Two driving wheels a year are wanted for an indoor robot of 3.85 kg loaded. Each sits on a gearmotor shaft of 6 mm, with a flat 12 mm long that leaves 5.4 mm.

Use the shaft's outer end as datum and measure inboard. The tyre's centre plane must lie at 3 mm, without adjustment. Screw heads on the motor's bracket begin at 14.6 mm, and the gearbox boss at 15.5 mm. The wheel runs in a platform slot 14 mm wide, centred on the tyre. The tyre is a bought nitrile O-ring, 70 mm inside with a 3 mm cord, and must measure 83 mm over the tread once fitted. The wheel carries up to 19 N, turns at about 60 rpm both ways, and sees 0.68 N m when stalled. It must come off for service.

Runout matters more than weight here, so I turn the wheel from 6061 bar, with rim, groove and bore about one axis. The rim is 79.5 mm across and 6 mm wide, which leaves 4 mm to each side of the slot.

The groove follows the 3 mm cord on an 80 mm circle. It is a little less than half the cord deep, so the O-ring rolls in over the edge, and its 10% stretch holds it there.

The 6 mm bore stops at a 1.5 mm cap. The shaft's end seats on this, which puts the tyre in its plane with no measuring. A 4 mm hole in the cap lets air out. A hub of 14 mm reaches 7 mm inboard and ends 1.6 mm short of the screw heads. Its 4 mm wall takes an M3 set screw that bears on the shaft's flat.

CAD program (build123d, mm):

```python
"""Wheel. The origin is the centre of the tyre's plane and z points outboard; the shaft's outer end lies at z = 3."""

from build123d import *

TYRE_PITCH_D = 80
TYRE_CORD = 3
WHEEL_D, WHEEL_W, WHEEL_CHAMFER = 79.5, 6, 0.3
HUB_D, HUB_L, HUB_CHAMFER = 14, 7, 0.5
BORE_D = 6  # H8
HUB_CAP, HUB_VENT_D = 1.5, 4  # the shaft's end seats on the cap, which sets the track
SET_SCREW_Z = -WHEEL_W / 2 - HUB_L / 2
ON, UNDER = (Align.CENTER, Align.CENTER, Align.MIN), (Align.CENTER, Align.CENTER, Align.MAX)

with BuildPart() as wheel:
    Cylinder(WHEEL_D / 2, WHEEL_W)
    chamfer(wheel.edges().filter_by(GeomType.CIRCLE), WHEEL_CHAMFER)
    Torus(TYRE_PITCH_D / 2, TYRE_CORD / 2, mode=Mode.SUBTRACT)
    with Locations((0, 0, -WHEEL_W / 2)):
        Cylinder(HUB_D / 2, HUB_L, align=UNDER)
    with Locations((0, 0, WHEEL_W / 2)):
        Cylinder(HUB_D / 2, HUB_CAP, align=ON)
        chamfer(wheel.edges().group_by(Axis.Z)[-1], HUB_CHAMFER)
        Cylinder(BORE_D / 2, WHEEL_W + HUB_L, align=UNDER, mode=Mode.SUBTRACT)
    Hole(HUB_VENT_D / 2)
    chamfer(wheel.edges().group_by(Axis.Z)[0], HUB_CHAMFER)
    with Locations(Location((0, 0, SET_SCREW_Z), (-90, 0, 0))):
        Cylinder(3 / 2, HUB_D / 2, align=ON, mode=Mode.SUBTRACT)

result = wheel.part
```
